This shaft drives the shoulder of a robot arm, and its friction must hold the arm when the power is off. Ten a year.

It turns a bronze wheel of 30 teeth, module 2, 12 mm wide, made for a single-start right-hand worm of 22 mm pitch diameter; the centres are 41 mm apart. Levels count from the middle of the mesh. Two angular contact bearings, 10 x 26 x 8, have their inner faces 18 mm above and below. The servo's horn lies 37 mm below. A coupler on it has an 8.3 mm bore and slots for a 3 x 18 cross pin, 6 mm above the horn.

The servo stalls at 2.4 N m, and the wheel then pushes back along the shaft with 1.1 kN. From above, through a 6 mm hole in line with the shaft, staff must be able to wind the arm by hand with a 4 mm hexagon key. It runs in grease.

A worm slides on its wheel all the time, so it must be much harder than the bronze and smooth. I turn it from C45, induction harden it and grind it.

Thread and shaft are one piece. The thread is 30 mm long, 26 mm over its tips and 17 at the root, with a lead of 6.3 mm. That is a lead angle of about 5°, shallow enough that friction should hold; to be tested. Necks of 12 mm give each bearing a shoulder, so the 1.1 kN passes straight into an inner ring. The journals are ground to 10.01 mm, a light press fit.

Below them the shaft drops to 8 mm, so the lower bearing slides on freely and the coupler fits. There 2.4 N m gives 16 × 2,400 / (π × 8³) = 24 MPa, before the pin's hole is counted. That hole is 2.98 mm and grips the pin. The upper end has a hexagon socket 5 mm deep for the key.

CAD program (CadQuery, mm):

```python
"""Swing worm."""

import math
import cadquery as cq

BEARINGS = {"688": (8, 16, 5), "608": (8, 22, 7), "6800": (10, 19, 5), "7000": (10, 26, 8), "6803": (17, 26, 5), "6804": (20, 32, 7), "6805": (25, 37, 7), "6808": (40, 52, 7)}
FIRM_GRIP = 0.01
SWING_WORM = (2, 22, 15)  # module, pitch diameter, half length
JOURNAL_D = 10
WORM_NECK = 12
COUPLING_SHAFT, COUPLING_PIN, COUPLING_LEVEL = 8, 3, 6  # a cross pin at that level over the horn drives the coupler: 12 MPa at stall
CROSS_PIN_GRIP = 0.02
RELEASE_KEY = 4
RELEASE_DEPTH = 5
RELEASE_DRILL = (4.1, 7)
SWING_BEARING, SWING_HORN = 18, -37  # inner face of each worm bearing; top of the servo's horn


def worm_groove(module):
    """Half widths of the groove at the root and at the tip."""
    half = math.pi * module / 4
    return half - 1.25 * module * math.tan(math.radians(20)), half + module * math.tan(math.radians(20))


def worm_thread(shaft, worm):
    """Cuts a right-hand thread with a groove on +y at z = 0."""
    module, pitch_d, _ = worm
    lead, root, tip = math.pi * module, pitch_d / 2 - 1.25 * module, pitch_d / 2 + module
    low, high = worm_groove(module)
    high += 0.3 * math.tan(math.radians(20))
    turn = (
        cq.Workplane("XZ")
        .polyline([(root, -low), (tip + 0.3, -high), (tip + 0.3, high), (root, low)])
        .close()
        .sweep(cq.Wire.makeHelix(lead, lead, root), isFrenet=True)
    )
    for k in range(-3, 4):
        shaft = shaft.cut(turn.translate((0, 0, (k - 0.25) * lead)))
    return shaft


def worm_profile(worm, free, driven, horn):
    """Radius and z of a worm shaft, from its free end to the driven one."""
    module, pitch_d, half = worm
    tip, neck, end = pitch_d / 2 + module, WORM_NECK / 2, COUPLING_SHAFT / 2
    body = [(tip - 1, half), (tip, half - 1), (tip, 1 - half), (tip - 1, -half), (neck, -half), (neck, driven[0][1])]
    return [*free, *body, *driven, (end, driven[-1][1]), (end, horn + 1.5), (end - 0.5, horn + 1)]


FIRM_R = (JOURNAL_D + FIRM_GRIP) / 2
SWING_SEAT = SWING_BEARING + BEARINGS["7000"][2]
SWING_PROFILE = worm_profile(SWING_WORM, [(FIRM_R - 0.5, SWING_SEAT + 0.5), (FIRM_R, SWING_SEAT), (FIRM_R, SWING_BEARING), (WORM_NECK / 2, SWING_BEARING), (WORM_NECK / 2, SWING_WORM[2])],
                             [(FIRM_R, -SWING_BEARING), (FIRM_R, -SWING_SEAT), (FIRM_R - 0.5, -SWING_SEAT - 0.5)], SWING_HORN)

top, end, (drill, depth) = SWING_PROFILE[0][1], SWING_PROFILE[-1][1], RELEASE_DRILL
shaft = (
    cq.Workplane("XZ")
    .polyline([(0, top - depth - 0.3 * drill), (drill / 2, top - depth), (drill / 2, top), *SWING_PROFILE, (0, end)])
    .close()
    .revolve(360, (0, 0, 0), (0, 1, 0))
)
shaft = worm_thread(shaft, SWING_WORM)

# for an ISO 2936 key
socket = (
    cq.Workplane("XY", origin=(0, 0, top - RELEASE_DEPTH))
    .polygon(6, RELEASE_KEY / math.cos(math.radians(30)))
    .extrude(RELEASE_DEPTH)
)
cross_pin = (
    cq.Workplane("YZ", origin=(0, 0, end - 1 + COUPLING_LEVEL))
    .circle((COUPLING_PIN - CROSS_PIN_GRIP) / 2)
    .extrude(JOURNAL_D, both=True)
)

result = shaft.cut(socket).cut(cross_pin)
```
